Water must cool the inlet end of a diffusion pump's barrel, a stainless pipe 114.3 mm outside. This piece carries the water from the inlet boss to the next length of cooling tube.

1. Datum: the barrel's axis, with heights from the inlet seal face towards the boiler. Angles rise anticlockwise seen from the boiler.
2. Start: a boss at height 48 and 130°, with an 8.1 mm hole lying tangentially, 63.65 from the axis. The tube leaves it towards falling angles and ends 4 mm from the boss's middle.
3. Finish: a coupling centred at height 254 and 300°, 12 long, 8.1 bore, 9.7 outside. It must not touch the barrel.
4. Water: 1 L/min, up to 6 bar.
5. It goes on over the barrel's open inlet end and must stay in close thermal contact with it.
6. Tube stock is at most 6 m long.
7. 200 a year.

Heat has to pass from a stainless wall into water, so the tube is copper, wound on the bender to the shape it has on the barrel. It is 8 x 0.9, with a 6.2 bore: 1 L/min runs at 0.55 m/s, and 6 bar stresses the wall to 0.6 x 6.2/1.8 = 2 MPa.

From boss to coupling it makes about 12.5 left-handed turns, some 4.8 m of tube, which one stock length covers. The centreline radius of 61.25 leaves 0.1 mm to the barrel for braze. The first 5.75 turns have a pitch of 15.5 mm, the next 6.5 a pitch of 17.5.

The boss's hole lies 2.4 mm further out than the turns, so a short lead with a 38° bend of 26 mm radius brings the tube down onto the barrel. At the far end the tube lifts 2 mm off its winding radius. Without that lift the 9.7 mm coupling would cut into the barrel. With it, 1.25 mm stays clear.

The model, in build123d:

```python
"""Upper coil.

The origin is the centre of the tube's end in the boss: x runs along the tube, y inward to the barrel, z towards the inlet.
The barrel's axis is parallel to z, at x = -4, y = 63.65.
"""

from math import acos, atan2, ceil, cos, degrees, hypot, radians, sin, sqrt, tan, tau
from build123d import *

BARREL_D = 114.3
BARREL_R = BARREL_D / 2
COIL_D = 8
COIL_WALL = 0.9
COIL_BEND = 26
LAP = 6
EASE = 8
COIL_R = (BARREL_D + COIL_D) / 2 + 0.1
BOSS_HOLE = 6.5
LEAD_ANGLE = 38
LEAD_START = 4
LEAD_HIGH = BARREL_R + BOSS_HOLE
LEAD_CORNER = (COIL_R - LEAD_HIGH * cos(radians(LEAD_ANGLE))) / sin(radians(LEAD_ANGLE))
LEAD_ROUND = COIL_BEND * tan(radians(LEAD_ANGLE / 2))
LEAD_IN = (LEAD_CORNER - LEAD_ROUND - LEAD_START, 0, LEAD_ANGLE, COIL_BEND)
LEAD_ON = sqrt(LEAD_HIGH**2 + LEAD_CORNER**2 - COIL_R**2) - LEAD_ROUND
JOG_WRAP = 45
JOG_LIFT = 2
JOINT_GAP = 0.5
UPPER_RISE, LOWER_RISE = 4.4, 27  # along the barrel, over each joint
CLOSE_WRAP = 2070
OPEN_WRAP = 2357
MAIN_PITCH = 17.5


def walk(at, feed, turn=0, angle=0, radius=0, pitch=0, share=1):
    """A tube's frame (x ahead, y into the bend) after a straight and that share of its bend."""
    return at * Pos(feed, 0, 0) * Rot(X=turn) * Pos(0, radius, pitch * share * angle / 360) * Rot(Z=share * angle) * Pos(0, -radius, 0)


def tube_end(rows):
    return walk(tube_end(rows[:-1]), *rows[-1]) if rows else Location()


def helix_points(start, row):
    """Points of a helix for a chain of tangent arcs, two to a step; its ends ease into the straights."""
    *_, angle, radius, pitch = row
    ease, steps = EASE / (radians(angle) * radius), ceil(angle / 120)
    shares = [0, *[ease + (1 - 2 * ease) * k / steps for k in range(steps + 1)], 1]
    frames = [walk(start, *row, share=s) for s in shares]
    ways = [(f.x_axis.direction + f.z_axis.direction * (pitch / (tau * radius) * (0 < s < 1))).normalized() for f, s in zip(frames, shares)]
    for a, b, u, v in zip(frames, frames[1:], ways, ways[1:]):
        chord = b.position - a.position
        reach = chord.length**2 / (chord.dot(u + v) + hypot(chord.dot(u + v), chord.length * (u - v).length))
        yield from (a.position + (chord + (u - v) * reach) / 2, b.position)


def dogleg(rise, shift=0):
    """Rows that lead one length of coil off the barrel into a coupling, and the next length back on, rise further along."""
    wrap = radians(JOG_WRAP)
    leg, half = COIL_R * tan(wrap / 2) + JOG_LIFT / sin(wrap), COIL_R * tan(wrap / 2) - JOG_LIFT / tan(wrap)
    slant = atan2(rise / 2, half)
    angle = acos(cos(wrap) * cos(slant))
    turn, back = degrees(atan2(tan(slant), sin(wrap))), degrees(atan2(sin(slant), tan(wrap)))
    corner, bend = COIL_BEND * tan(angle / 2), (degrees(angle), COIL_BEND)
    tail = hypot(half, rise / 2) - corner - JOINT_GAP / 2
    return [(leg - corner, -turn, *bend), (tail - shift,)], [(tail + shift, 2 * back, *bend), (leg - corner, -turn)]


(UPPER_OFF, MIDDLE_ON), (MIDDLE_OFF, LOWER_ON) = dogleg(UPPER_RISE), dogleg(LOWER_RISE, LAP / 2)
UPPER_COIL = [LEAD_IN, (LEAD_ON, 0, CLOSE_WRAP, COIL_R, -15.5), (0, 0, OPEN_WRAP, COIL_R, -MAIN_PITCH), *UPPER_OFF]
d = COIL_D
wall = COIL_WALL
rows = UPPER_COIL

path = []
for k, row in enumerate(rows):
    start = tube_end(rows[:k])
    point, heading = walk(start, row[0]).position, start.x_axis.direction
    if row[0]:
        path.append(Edge.make_line(start.position, point))
    for end in helix_points(start, row) if len(row) == 5 else [walk(start, *row).position] if len(row) == 4 else []:
        path.append(Edge.make_tangent_arc(point, heading, end))
        point, heading = end, path[-1] % 1
with BuildPart() as tube:
    with BuildSketch(Plane.YZ) as section:
        Circle(d / 2)
        Circle(d / 2 - wall, mode=Mode.SUBTRACT)
    skins = [Shell.sweep(Wire.make_circle(r, Plane(edge @ 0, z_dir=edge % 0)), edge).face() for edge in path for r in (d / 2, d / 2 - wall)]
    add(Solid(Shell([section.sketch.face(), *skins, tube_end(rows) * section.sketch.face()])))

result = tube.part
```
